In a spreader's gearbox this horizontal shaft takes the drive from the left wheel to a bevel gear, and also props the inner ends of both half axles. Distances run from the point where it crosses the upright shaft. Ball bearings 6004 (20 x 42 x 12 mm) start 45 mm out on each side, lip seals for a 20 mm shaft cover 61 to 68 mm, and the case ends at 69 mm. The gear fills 19 to 45 mm on the right, with a 20 mm bore and a 6 x 6 x 20 mm key centred at 32 mm. Each half axle runs on a 20 mm bush from 106 to 126 mm, in a socket that ends at 150 mm. An 8 mm pin at 134 mm couples the left one. Each bush presses with 735 N, and twice that in ruts. If the disc jams, the tyre skids at about 220 N m. The lathe takes 300 mm; 600 shafts a year.

One shaft must serve both stubs, the bearings and the gear. It comes out 292 mm long, so it is turned in one piece within the lathe's 300 mm, from 42CrMo4. The seats are then ground.

A collar of 25 mm runs from the left bearing to the gear, and its two ends locate them both. The bearing seats are 20.005 mm for a firm fit. The stubs are 19.96 mm, so the bushes turn freely on them, and end 4 mm short of the sockets' bottoms.

Each bush load acts 65 mm outside its bearing: 48 N m, or 61 MPa in 20 mm, and 122 MPa in a rut. The 8.2 mm pin hole lies beyond the bush, where this bending has ended.

A jam twists the plain 20 mm shaft at 140 MPa, and at about 215 MPa where the pin hole cuts it. The key is weaker: about 20 kN on a flank of 3 x 14 mm is some 480 MPa, which may bruise it. I accept that. Zinc protects the shaft, with the fits masked.

The part in CadQuery (millimetres):

```python
"""Cross shaft. z runs to the right, where the gear sits, so that the disc turns anticlockwise from above."""

import cadquery as cq

DRIVE_PIN_Y = 134
PIN_HOLE = 8.2
SHAFT_D = 20
STUB_D = 19.96
COLLAR_D = 25
STUB_Y = 146
JOURNAL_D = SHAFT_D + 0.005
KEY_W = 6
KEY_L = 20
KEY_AT = 32
KEY_SUNK = 3.5
GEAR_TOE = 19
BEARING_Y = 45
BOSS_Y = 69


def turned(profile):
    """A solid round the z axis from its (r, z) outline."""
    return cq.Workplane("XZ").polyline(profile).close().revolve(360, (0, 0, 0), (0, 1, 0))


def cross_hole(z, diameter):
    """A hole right through a shaft or tube that runs along z."""
    return cq.Workplane("YZ", origin=(0, 0, z)).circle(diameter / 2).extrude(100, both=True)


def stepped(*steps):
    """The (r, z) outline of a shaft from its (diameter, from, to) lengths, with both ends chamfered."""
    line = [(d / 2, z) for d, *ends in steps for z in ends]
    (r0, z0), (r1, z1) = line[0], line[-1]
    return [(0, z0), (r0 - 1, z0), (r0, z0 + 2), *line[1:-1], (r1, z1 - 2), (r1 - 1, z1), (0, z1)]


CROSS_SHAFT = stepped(
    (STUB_D, -STUB_Y, -BOSS_Y),
    (JOURNAL_D, -BOSS_Y, -BEARING_Y),
    (COLLAR_D, -BEARING_Y, GEAR_TOE),
    (JOURNAL_D, GEAR_TOE, BOSS_Y),
    (STUB_D, BOSS_Y, STUB_Y),
)
KEY_SEAT = cq.Plane(origin=(SHAFT_D / 2 - KEY_SUNK, 0, KEY_AT), xDir=(0, 0, 1), normal=(1, 0, 0))


def make_key():
    return cq.Workplane(KEY_SEAT).slot2D(KEY_L, KEY_W).extrude(KEY_W)


shaft = (
    turned(CROSS_SHAFT)
    .cut(make_key())
    .cut(cross_hole(-DRIVE_PIN_Y, PIN_HOLE))
)

result = shaft
```
